A belt guard consists of a fixed back plate and a removable cover. Two of these parts hold the cover at its distance and take its screws.

- Clear distance between back plate and cover face: 42 mm.
- Back plate 5 mm thick, cover face 2 mm. Each has a 9 mm hole on the part's axis for an M8 × 16 button-head screw.
- The part stands inside the running timing belt, between two pulleys. Nothing moving comes closer than 20 mm to its axis.
- The cover weighs 1.9 kg, shared by two.
- The back plate's screw is tightened on the bench, before the cover goes on. The cover comes off with a tool whenever the belt is changed.
- Dust and occasional splashes, 5 to 35 °C.
- Quantity: 400 a year.

This is a distance piece with a thread in each end, made from 19 mm hexagon bar. The flats let a spanner hold it while the back plate's screw is tightened. Round bar would need flats milled for that.

The bar is sawn, faced to 42 mm on the lathe and drilled 6.8 mm right through, so one drilling serves both threads. M8 is tapped 17 mm deep from each end. The screws reach in 16 − 5 = 11 mm at the back and 16 − 2 = 14 mm at the cover, so neither bottoms.

The hexagon's corners lie 11 mm from the axis, well within the free 20 mm. Round each 9 mm hole its end face still bears on a ring at least 5 mm wide, which supports the thin cover.

Strength decides nothing: each post carries about 9 N. S235 is enough, and zinc plating protects it.

CAD program (FreeCAD, mm):

```python
"""Drive guard post."""

import math

import FreeCAD as App
import Part
from FreeCAD import Vector

HOOD_BACK_T = 5
HOOD_DEEP = 47
HOOD_POST = 19
HOOD_POST_THREAD = 17
TAP_DRILL = {3: 2.5, 4: 3.3, 6: 5, 8: 6.8, 10: 8.5, 16: 14}


def drill(shape, d, depth, points=((0, 0, 0),)):
    for p in points:
        shape = shape.cut(Part.makeCylinder(d / 2, depth, Vector(*p)))
    return shape


def hexagon(flats, low, high):
    r = flats / 2 / math.cos(math.pi / 6)
    corners = [Vector(r * math.cos(i * math.pi / 3), r * math.sin(i * math.pi / 3), low) for i in range(6)]
    outline = Part.makePolygon(corners + corners[:1])
    return Part.Face(outline).extrude(Vector(0, 0, high - low))


post = hexagon(HOOD_POST, 0, HOOD_DEEP - HOOD_BACK_T)
post = drill(post, TAP_DRILL[8], HOOD_DEEP)
post = drill(post, 8, HOOD_POST_THREAD, [(0, 0, 0), (0, 0, HOOD_DEEP - HOOD_BACK_T - HOOD_POST_THREAD)])  # M8 from both ends

result = post
Part.show(result)
```
